- Job: carry the front bearing of a truck's centre differential and keep grit off its spur gear.
- Datum: the differential's axis, and the flat face of the motor mount. Distances run forward from that face.
- Spur: 42 mm over the tips, from 1.5 to 9 mm. In front of it the differential's body is 31 mm across.
- Bearing: 12 x 18 x 4 mm, from 25 to 29 mm. An 11 mm drive cup turns just in front of it.
- Motor pinion: axis 28.5 mm to the right, 19 mm over the tips, from 1 to 14 mm, adjustable by 1 mm either way. It must reach the spur and stay accessible.
- Pinion cover: a separate moulding round the pinion, 33.4 mm across inside and 15.2 mm deep. It fits against the outside of the case with 0.15 mm of play, and one screw frees it.
- Mount: 3.2 mm holes for M3 screws at (15, 19.4), (15, -19.4) and (-15, 19.4) mm, right and up from the axis.
- Room: deck 23 mm below the axis, battery 23.5 mm to its left.
- Load: about 10 N on the bearing from the gear mesh.
- Wet, gritty use; 20,000 a year.

The deck decides this shape. The spur's tips reach 21 mm and the deck lies at 23, so 2 mm must hold clearance and wall. I give the tips 0.6 to 0.7 mm and the wall 1.1 to 1.2 mm, which leaves 0.1 mm above the deck.

A wall that thin with a bearing seat suits injection moulding in glass-filled nylon. The case is a stepped bell that opens toward the mount, so both mould halves draw along the axis.

In front of the spur it narrows to about 36 mm outside, with 1.9 mm walls. The bearing sits in an 18 mm seat with 2.4 mm of wall round it. A 1.6 mm end lip retains the outer ring with 0.15 mm of play, and its 15.6 mm mouth clears the drive cup.

A round bite on the right lets the pinion reach the spur and leaves it open for adjustment. The pinion cover then closes the bite against grit. Three bosses, cored 9 mm deep, take thread-forming M3 screws through the mount.

The model, in CadQuery:

```python
"""Centre case. It holds the differential's front bearing, and is open toward the pinion.

The origin is the middle of the differential. X points right, Y up and Z backward;
the mount's face is at Z = 13, so a place d mm forward of it is at Z = 13 - d.
"""

from math import radians, tan
import cadquery as cq

DRAFT = 1
PILOT = 2.5
MODULE = 1
MOTOR_TEETH = 17
SPUR_TEETH = 40
MOTOR_Y = MODULE * (MOTOR_TEETH + SPUR_TEETH) / 2
MOUNT_FACE = 13
DIFF_SEAT = 12
DIFF_POCKET = DIFF_SEAT + 4.15
CENTRE_SCREWS = [(15, 19.4), (15, -19.4), (-15, 19.4)]


def boss(spots, d, z0, z1, draft=DRAFT):
    """Drafted pins from z0 down to z1, of diameter d at z0."""
    tip = d / 2 - (z0 - z1) * tan(radians(draft))
    pin = cq.Solid.makeCone(d / 2, tip, z0 - z1, dir=cq.Vector(0, 0, -1))
    return (
        cq.Workplane("XY", origin=(0, 0, z0))
        .pushPoints(spots)
        .eachpoint(lambda loc: pin.moved(loc), useLocalCoordinates=True)
    )


def pilot(spots, z0, z1):
    """Cored for a thread-forming screw that enters at z0."""
    return boss(spots, PILOT + 0.08, z0, z1, 0.55)


def spun(profile):
    """Revolves (radius, height) about Z."""
    return cq.Workplane("XZ").polyline(profile).close().revolve(360, (0, 0), (0, 1))


PINION_ROOM = (33.4, -2.2)  # inside the cover: diameter, floor
SPUR_ROOM = MODULE * (SPUR_TEETH / 2 + 1) + 0.6  # inside the case: radius, clear of the spur's tips

face, seat = MOUNT_FACE, -DIFF_POCKET

outside = spun([
    (0, face), (22.9, face), (22.7, 1), (18.2, 0), (17.9, -13.3),
    (11.4, -13.3), (11.3, seat - 1.6), (0, seat - 1.6),
])
outside = (
    outside.edges("%CIRCLE")
    .filter(lambda e: abs(e.radius() - 17.9) < 0.01)
    .fillet(2)
)

room = spun([
    (0, face), (SPUR_ROOM + 0.1, face), (SPUR_ROOM, 2.8), (16.3, 1.8), (16, -11.3),
    (9, -11.3), (9, seat), (7.8, seat), (7.8, seat - 2), (0, seat - 2),
])

result = (
    outside
    .union(boss(CENTRE_SCREWS, 6.8, face, 2))
    .cut(room)
    .cut(boss([(MOTOR_Y, 0)], PINION_ROOM[0], face, PINION_ROOM[1]))
    .cut(pilot(CENTRE_SCREWS, face, 4))
)
```
